Each side brush of a floor robot hangs under its own small gearbox, and this is the gearbox's floor: 200,000 a year, the same piece left and right. The datum is the brush's upright axis, with heights from the floor and x along the gear train.

The output gear has its underside at z 19.2 and a shaft, 6 mm across at z 11.5 and 0.2 mm thicker at the gear, that goes down into the brush hub. Two idler gears turn on 2 mm steel pins at x 12 and 24, with undersides at z 19.2 and 22.4; all three gears have a tip radius of 9.4 mm. Chassis bosses end at z 15.5 at (12, ±16) and (52, 0), and the shaft passes a chassis hole of 11.6 mm. Below turns the hub: a central boss 8.4 mm across up to z 11.5, with arms round it up to z 9.8. A cover with the motor, at x 36, closes the box from above. A jammed brush puts 6 N on the gear teeth. Long hair winds round everything down there.

I make it in PA6, which serves as a bearing for the greased shaft and holds pressed pins. A 1.5 mm plate carries everything, with three ears over the chassis bosses, so the same screws can clamp base and cover together.

The shaft's bearing is 6.2 mm in bore at its foot, widens upward with the shaft, and runs from z 19.2 down to 11.7. That is 7.5 mm of length against the side pull of the bristles. Its top end carries the output gear.

Hair is the main threat, because it creeps up the turning shaft. The bearing therefore ends in a fixed collar, 11.4 mm across, that fills the chassis hole and dips to z 10.3. There it surrounds the hub's boss by 1.2 mm in height with 0.4 mm of clearance, and stays 0.5 mm above the arms. Hair has to turn upward through that gap to reach the shaft.

Two 4.4 mm posts carry the idlers at their own heights and grip the pins in 1.98 mm holes. They clear the neighbouring gears by 0.4 mm. No slide is needed.

CAD program (CadQuery, mm):

```python
"""Gearbox base."""

import math
import cadquery as cq

DRAFT = 0.7
THIN = 1.5  # inner cases and ribs
PLAY = 0.2  # of a moulded running fit, on the diameter
LEAD_IN = 0.3
CLEAR_D = 2.8
SHAFT_D = 2  # the idlers' steel pins
PIN_SEAT_D = SHAFT_D - 0.02
MODULE = 0.5
PINION_TEETH = 12
HUB_TOP = 11.5
HUB_BOSS_D = 8.4
STEP_TEETH = 36
STEP_RISE = 3.2
STEP_Z = 19.2
STEP_POST_D = 4.4
STEP_PITCH = MODULE * (PINION_TEETH + STEP_TEETH) / 2
BOX_R = 12.5
BOX_Z = 15.5
BOX_EARS = [(12, 16), (12, -16), (52, 0)]
EAR_W = 6.4
OUTPUT_D = 6
GUARD_D = 11.4
GUARD_Z = 10.3


def lean(height, draft=DRAFT):
    """How far a drafted face leans over that height."""
    return abs(height) * math.tan(math.radians(draft))


def spin(profile, at=(0, 0)):
    """Revolves (r, z) corners about the upright through `at`."""
    return (
        cq.Workplane("XZ", origin=(*at, 0))
        .polyline(profile)
        .close()
        .revolve(360, (0, 0, 0), (0, 1, 0))
    )


def post(spot, d, z0, z1):
    """A drafted round post or bore that is d across at z0."""
    return spin([(0, z0), (d / 2, z0), (d / 2 - lean(z1 - z0), z1), (0, z1)], spot)


def bore(spot, d, mouth, end):
    """A pin hole, down from a lead-in at the mouth."""
    return spin([(0, mouth), (d / 2 + LEAD_IN, mouth), (d / 2, mouth - LEAD_IN), (d / 2, end), (0, end)], spot)


STEP_PINS = [(k * STEP_PITCH, 0) for k in (1, 2)]
BRUSH_MOTOR_X = 3 * STEP_PITCH
BOX_FLOOR = BOX_Z + THIN

# floor plate with its screw ears
floor = cq.Workplane("XY", origin=(0, 0, BOX_Z))
base = floor.center(BRUSH_MOTOR_X / 2, 0).slot2D(BRUSH_MOTOR_X + 2 * BOX_R, 2 * BOX_R).extrude(THIN)
(side_x, side_y), (end_x, _) = BOX_EARS[0], BOX_EARS[2]
base = base.union(floor.center(side_x, 0).slot2D(2 * side_y + EAR_W, EAR_W, 90).extrude(THIN))
base = base.union(
    floor.center((BRUSH_MOTOR_X + end_x) / 2, 0).slot2D(end_x - BRUSH_MOTOR_X + EAR_W, EAR_W).extrude(THIN)
)
base = base.cut(floor.pushPoints(BOX_EARS).circle(CLEAR_D / 2).extrude(THIN))

# the output bearing ends in a collar that keeps hair out
r, guard = (OUTPUT_D + PLAY) / 2, GUARD_D / 2
base = base.union(
    spin(
        [
            (0, STEP_Z),
            (r + THIN, STEP_Z),
            (r + THIN, BOX_FLOOR),
            (guard, BOX_Z),
            (guard - 0.1, GUARD_Z),
            (HUB_BOSS_D / 2 + 0.4, GUARD_Z),
            (HUB_BOSS_D / 2 + 0.35, HUB_TOP + PLAY),
            (0, HUB_TOP + PLAY),
        ]
    )
)
base = base.cut(post((0, 0), 2 * (r + lean(STEP_Z - HUB_TOP)), STEP_Z, HUB_TOP))

for k, spot in enumerate(STEP_PINS):
    top = STEP_Z + k * STEP_RISE
    base = base.union(post(spot, STEP_POST_D, BOX_FLOOR, top))
    base = base.cut(bore(spot, PIN_SEAT_D, top, BOX_FLOOR - 0.3))

result = base
```
